Two discs carry the rollers of a mecanum wheel between them. This part sits at the centre, holds the discs apart and in line, and passes the torque from the axle to both. 200 a year.

Distances are from the wheel's middle plane, the same on both sides.
- Discs: webs from 14.5 to 19 mm, with a 25 mm bore. Each has four 4.5 mm holes for M4 × 12 screws on a 34 mm circle, and a hole for a 4 mm dowel on the same circle, midway between two of them.
- Axle: 17 mm, with a 5 × 5 × 25 key that stands 2 mm out of it.
- A collar and a spacer, both 21 mm across, clamp the part at -19 and +19 with about 7.5 kN.
- The rollers pass 28 mm from the axle's axis.
- Torque 12.5 N m; wheel load 570 N; 250 N sideways at the 100 mm rim.

The discs only line up if both their seats share one axis. So both 24.96 mm spigots, the waist and the 17.02 mm bore are turned in one chucking, from aluminium 6061-T6.

The part is 38 mm long and its spigots are wider than collar and spacer, so the clamp closes on it and not on the discs. With broken edges and the keyway taken off, its end faces see about 7,500 N / 66 mm² = 114 MPa, well inside what the alloy bears.

Two flanges, 42 mm across and 7.5 mm thick, back the discs. An M4 × 12 screw reaches 7.5 mm past the web, so it uses the whole flange as thread. The flanges stay 7 mm clear of the rollers.

Between them the part narrows to 26 mm. That saves mass, lets the taps run out into the open, and still leaves 1.9 mm over the keyway's corners. The spigots leave only 1.4 mm there, but the 25 mm key sits in the middle of the part and doesn't reach them. The keyway is broached right through, and the dowel holes are a press fit.

The part in OpenSCAD (millimetres):

```openscad
// Hub core.

$fn = 96;

EDGE = 0.3;  // broken edges
LEAD_IN = 0.5;  // chamfer of whatever is pushed in
SLIP = 0.04;  // comes off a spigot's diameter
PRESS = 0.03;  // interference of the dowels
DISC_IN = 14.5;
DISH_FLOOR = 19;
HUB_D = 42;
HUB_FLANGE_T = 7.5;
HUB_WAIST_D = 26;
HUB_SPIGOT_D = 25;
HUB_CIRCLE = 34;
HUB_SCREWS = 4;
DOWEL_D = 4;
AXLE_D = 17;
HUB_BORE = AXLE_D + 0.02;
KEY_W = 5;
KEYWAY_TOP = AXLE_D / 2 + 2.3;
eps = 0.01;

bore = HUB_BORE / 2;
spigot = (HUB_SPIGOT_D - SLIP) / 2;
flange = HUB_D / 2;
inner = DISC_IN - HUB_FLANGE_T;

// (radius, height) corners of one end
end = [
    [HUB_WAIST_D / 2, inner],
    [flange, inner],
    [flange, DISC_IN - EDGE],
    [flange - EDGE, DISC_IN],
    [spigot, DISC_IN],
    [spigot, DISH_FLOOR - LEAD_IN],
    [spigot - LEAD_IN, DISH_FLOOR],
    [bore + LEAD_IN, DISH_FLOOR],
    [bore, DISH_FLOOR - LEAD_IN]
];

module hub_screws() {
    for (k = [0 : HUB_SCREWS - 1])
        rotate([0, 0, 360 / HUB_SCREWS * (k + 0.5)])
            translate([HUB_CIRCLE / 2, 0, 0])
                children();
}

module hub() {
    difference() {
        rotate_extrude()
            polygon(concat(end, [for (i = [len(end) - 1 : -1 : 0]) [end[i][0], -end[i][1]]]));

        hub_screws()
            cylinder(h = 2 * DISH_FLOOR, d = 4, center = true);

        translate([0, HUB_CIRCLE / 2, 0])
            cylinder(h = 2 * DISH_FLOOR, d = DOWEL_D - PRESS, center = true);

        // keyway
        translate([-KEY_W / 2, 0, -DISH_FLOOR - eps])
            cube([KEY_W, KEYWAY_TOP, 2 * (DISH_FLOOR + eps)]);
    }
}

hub();
```
